The user sets off, mist or jet by turning this cap, within 1.5 turns. Lengths run forward along the barrel from the disc behind the cap.

- **Barrel:** right-hand thread, 10.8 mm over the crest, 9.1 mm at the root, pitch 1.5 mm, from about 4 mm to a step at 8.3 mm. Two lugs, 11.7 mm across, have a square rear face at 2.85 mm and a ramp in front; they are there to keep the cap on.
- **O-ring:** 6 x 1.2 mm, centred at 11.5 mm, must seal at every setting and hold the cap where it is set.
- **Spinner:** a fixed rod with a 7.6 mm head up to 13.1 mm, then a flat nose, 3 mm across, ending at 14.5 mm. Liquid arrives round the nose.

Pressure reaches 6 bar. Fingers are wet. Our moulds have no unscrewing cores. We make 2,000,000 a year.

Shut, the cap's inner face presses its 0.6 mm orifice on the nose. A cup, 1.1 mm deep and a close fit round the nose, surrounds the orifice. A quarter turn back, the nose still fills the cup's rear, and liquid enters only by two tangential slots, 0.5 mm wide, open over 0.375 mm. That is 1.3 times the orifice's area, and it makes a spinning mist. After 390° in all, the nose is out of the cup and a jet leaves.

The O-ring runs in a plain 7.9 mm bore, squeezed 21%, which also holds the setting.

At 6 bar the thread carries only 0.6 x 49 = 29 N. So it can be three quarter-turn segments, 0.7 mm engaged, each formed by a blade through a slot in the front, outside the seal. A ramped bead at the rear snaps over the lugs and meets them at jet.

The material is PP, which lets the bead strip from the core. Twelve ribs give wet fingers a grip.

CAD program (FreeCAD, mm):

```python
"""Nozzle cap. z runs forward from its open rear end, which at mist lies 0.7 mm (CAP_AT) in front of the disc."""

import FreeCAD as App
import Part
from FreeCAD import Vector
from math import radians, tan

CORE_DRAFT = 0.7
CAP_AT, CAP_L, CAP_REAR_R, CAP_FRONT_R, CAP_RIBS = 0.7, 15.8, 7.5, 6.5, 12
CAP_FLOOR, CAP_STEP, CAP_BORE_R, CAP_CREST_R = 14.2, 8.4, 5.55, 4.7
CUP_H, SLOT_W, ORIFICE_D, ORIFICE_L, NOSE_R = 1.1, 0.5, 0.6, 0.75, 1.5  # the slots spin the liquid through 1.3 times the orifice's area
TIP_PITCH, TIP_START, TIP_ROOT_R, TIP_CREST_R = 1.5, 4.35, 4.55, 5.4
SEAL_R = 3.95
STOP_BEAD = 0.4
STOP_L = 1
TIP_THREAD = dict(root=TIP_ROOT_R, crest=TIP_CREST_R, width=0.45, flank=15, pitch=TIP_PITCH, start=TIP_START, spans=[(k / 2, k / 2 + 0.5) for k in range(5)])
CAP_SPANS = [(0.76 + k / 3, 1.01 + k / 3) for k in range(3)]

ORIGIN, Z = Vector(0, 0, 0), Vector(0, 0, 1)


def round_off(solid, corners):
    """Fillets the turned solid at each (corner, radius)."""
    for (r, z), radius in corners:
        edges = [
            e for e in solid.Edges
            if isinstance(e.Curve, Part.Circle) and abs(e.Curve.Radius - r) < 1e-4 and abs(e.Curve.Center.z - z) < 1e-4
        ]
        solid = solid.makeFillet(radius, edges)
    return solid


def ridges(thread):
    """The lengths of a right-hand thread's ridge, with its root sunk into the wall."""
    crest, half, pitch = thread["crest"], thread["width"] / 2, thread["pitch"]
    root = thread["root"] + (0.2 if thread["root"] > crest else -0.2)
    foot, lengths = half + abs(root - crest) * tan(radians(thread["flank"])), []
    corners = [(root, -foot), (crest, -half), (crest, half), (root, foot), (root, -foot)]
    profile = Part.makePolygon([Vector(x, 0, z) for x, z in corners])
    for first, last in thread["spans"]:
        path = Part.Wire(Part.makeHelix(pitch, pitch * (last - first), root))
        ridge = path.makePipeShell([profile], True, True)
        lengths.append(ridge.rotated(ORIGIN, Z, 360 * first).translated(Vector(0, 0, thread["start"] + first * pitch)))
    return lengths


def slots(thread, height):
    """The drafted slots from the segments of a cap's thread out through its end."""
    crest, root = thread["crest"], thread["root"]
    middle, half = (crest + root) / 2, (root - crest + 0.04) / 2
    wide = half + height * tan(radians(CORE_DRAFT))
    corners = [(middle - half, 0), (middle + half, 0), (middle + wide, height), (middle - wide, height), (middle - half, 0)]
    section = Part.Face(Part.makePolygon([Vector(x, 0, z) for x, z in corners]))

    # half cones round off the two ends
    center = Vector(middle, 0, 0)
    tail = Part.makeCone(half, wide, height, center, Z, 180)
    head = tail.rotated(center, Z, 180)

    cuts = []
    for first, last in thread["spans"]:
        angle = 360 * (last - first)
        slot = section.revolve(ORIGIN, Z, angle).multiFuse([head, tail.rotated(ORIGIN, Z, angle)]).removeSplitter()
        bottom = thread["start"] + (first + last) / 2 * thread["pitch"]
        cuts.append(slot.rotated(ORIGIN, Z, 360 * first).translated(Vector(0, 0, bottom)))
    return cuts


def mate(thread, root, crest, spans, origin):
    """The thread of a cap whose open end lies at origin."""
    rest = thread["width"] + (thread["crest"] - crest) * tan(radians(thread["flank"])) + 0.01
    return {**thread, "root": root, "crest": crest, "spans": spans, "start": thread["start"] - rest - origin}


CAP_THREAD = mate(TIP_THREAD, CAP_BORE_R, CAP_CREST_R, CAP_SPANS, CAP_AT)

cup, orifice, rim = NOSE_R + 0.01, ORIFICE_D / 2, CAP_FLOOR - CUP_H  # the nose closes the cup's back, so all the liquid takes the slots
bore, relief = CAP_BORE_R, CAP_BORE_R + STOP_BEAD

# dished face, orifice, swirl cup, seal bore, thread bore and stop bead
points = [
    (relief, 0), (CAP_REAR_R, 0), (CAP_FRONT_R, CAP_L), (3, CAP_L), (orifice, CAP_FLOOR + ORIFICE_L), (orifice, CAP_FLOOR + 0.3),
    (orifice + 0.3, CAP_FLOOR), (cup, CAP_FLOOR), (cup, rim + 0.25), (cup + 0.25, rim), (cup + 0.9, rim), (cup + 1, CAP_FLOOR),
    (SEAL_R - 0.03, CAP_FLOOR), (SEAL_R + 0.02, CAP_STEP + 0.5), (SEAL_R + 0.35, CAP_STEP), (bore - 0.06, CAP_STEP), (bore, 3.6),
    (relief - 0.02, 3), (relief, STOP_L), (bore, STOP_L - STOP_BEAD), (bore, 0.5),
]
wall = Part.Face(Part.makePolygon([Vector(x, 0, z) for x, z in points + points[:1]]))
cap = round_off(
    wall.revolve(ORIGIN, Z, 360),
    [((CAP_FRONT_R, CAP_L), 1.8), ((SEAL_R - 0.03, CAP_FLOOR), 0.4)],
)

# tangential slots
slot_x = cup - SLOT_W / 2 - 0.02
inlet = Part.makeBox(SLOT_W, 2.6, CUP_H, Vector(slot_x - SLOT_W / 2, 0, rim))
cap = cap.cut(inlet).cut(inlet.rotated(ORIGIN, Z, 180))

# grip ribs, which fade toward the front
sections = []
for x, z, a, b in [(CAP_REAR_R, 0, 0.7, 1.3), (CAP_FRONT_R - 0.3, CAP_L - 2, 0.55, 1.1)]:
    ellipse = Part.Ellipse(Vector(x, b, z), Vector(x - a, 0, z), Vector(x, 0, z))
    sections.append(Part.Wire(ellipse.toShape()))
rib = Part.makeLoft(sections, True)
for k in range(CAP_RIBS):
    cap = cap.fuse(rib.rotated(ORIGIN, Z, 360 / CAP_RIBS * k))
cap = cap.removeSplitter()

for slot in slots(CAP_THREAD, CAP_L):
    cap = cap.cut(slot)
for ridge in ridges(CAP_THREAD):
    cap = cap.fuse(ridge)

result = cap.removeSplitter()
Part.show(result)
```
